We need the fixed half of a hinge under a robot's foot plate. A sprung wheel fork swings on it, 5 degrees each way.

Take the plate's underside as datum. The hinge pin, 9.96 mm in diameter, lies across the robot 30 mm below it. It runs in two bought flanged bushes, 10 x 12 x 10 with an 18 x 1 flange. The fork's cheeks stand 63 mm apart inside. The plate has M5 threads 17 mm ahead of and behind the pin's line. Two 4 mm dowels project 6 mm from it, 23 mm to each side, and their pitch may be slightly off. A cover lies 45 mm below the plate, and screws are driven from below.

The tyre touches the floor 138 mm ahead of the pin and 40 mm below it, with up to 60 N along the floor or 50 N across. Indoor use, 400 a year.

The side force matters most: 50 N x 138 mm = 6.9 N m tries to twist the fork off its pin. I spread the bushes as far as the cheeks allow. The block is 60.2 mm long and the two bush flanges bring it to 62.2, which leaves 0.8 mm of play. With the bushes about 52 mm apart, each takes some 130 N, little for a plain bush.

I mill it from 6061-T6, because the bore must lie square to the dowels, and ream the 12 mm bore right through in one pass. The body is 22 mm wide and 41 mm deep, which leaves 5 mm round the bore and 4 mm to the cover. An 8 mm flange, 50 mm long, carries the two screws outside the body, where a key reaches them from below.

One dowel enters a close hole. The other enters a slot 6 mm long that points at the first, so a pitch error doesn't jam it.

The part in CadQuery (millimetres):

```python
"""Pivot block. Hangs under the foot plate by its face z = 0; its screws go in from below."""

import cadquery as cq

CLEAR = {3: 3.4, 4: 4.5, 5: 5.5, 6: 6.6, 8: 9}  # clearance holes
DOWEL_D = 4
DOWEL_FREE = DOWEL_D + 0.03
DOWEL_SLOT = 6  # the second dowel of a pair enters a slot that points at the first
WHEEL_D = 150
AXLE_Z = WHEEL_D / 2
FORK_T = 5
FORK_HALF = 36
FORK_SKIM = 0.5
PIVOT_UP = -35
PIVOT_D = 10
CASTOR_H = 70
BLOCK_SCREWS, BLOCK_DOWELS = ((0, -17), (0, 17)), ((-23, 0), (23, 0))
BASE = (True, True, False)

PIVOT_H, PIVOT_FLANGE, PIVOT_DOWEL = CASTOR_H - AXLE_Z - PIVOT_UP, (50, 8), 8
PIVOT_BLOCK = (2 * (FORK_HALF + FORK_SKIM - FORK_T) - 2.8, 22, PIVOT_H + 11)

pivot_hole = (
    cq.Workplane("YZ")
    .center(0, PIVOT_H)
    .circle((PIVOT_D + 2) / 2)
    .extrude(PIVOT_BLOCK[0], both=True)
)

pivot = (
    cq.Workplane("XY")
    .box(*PIVOT_BLOCK, centered=BASE)
    .union(cq.Workplane("XY").box(PIVOT_BLOCK[0], *PIVOT_FLANGE, centered=BASE))
    .cut(pivot_hole)
    .edges("%CIRCLE")
    .chamfer(0.4)
)

screws = cq.Workplane("XY").pushPoints(BLOCK_SCREWS).circle(CLEAR[5] / 2).extrude(PIVOT_FLANGE[1])
dowel = cq.Workplane("XY").pushPoints(BLOCK_DOWELS[:1]).circle(DOWEL_FREE / 2).extrude(PIVOT_DOWEL)
dowel_slot = (
    cq.Workplane("XY")
    .pushPoints(BLOCK_DOWELS[1:])
    .slot2D(DOWEL_SLOT, DOWEL_FREE)
    .extrude(PIVOT_DOWEL)
)

result = pivot.cut(screws).cut(dowel).cut(dowel_slot)
```
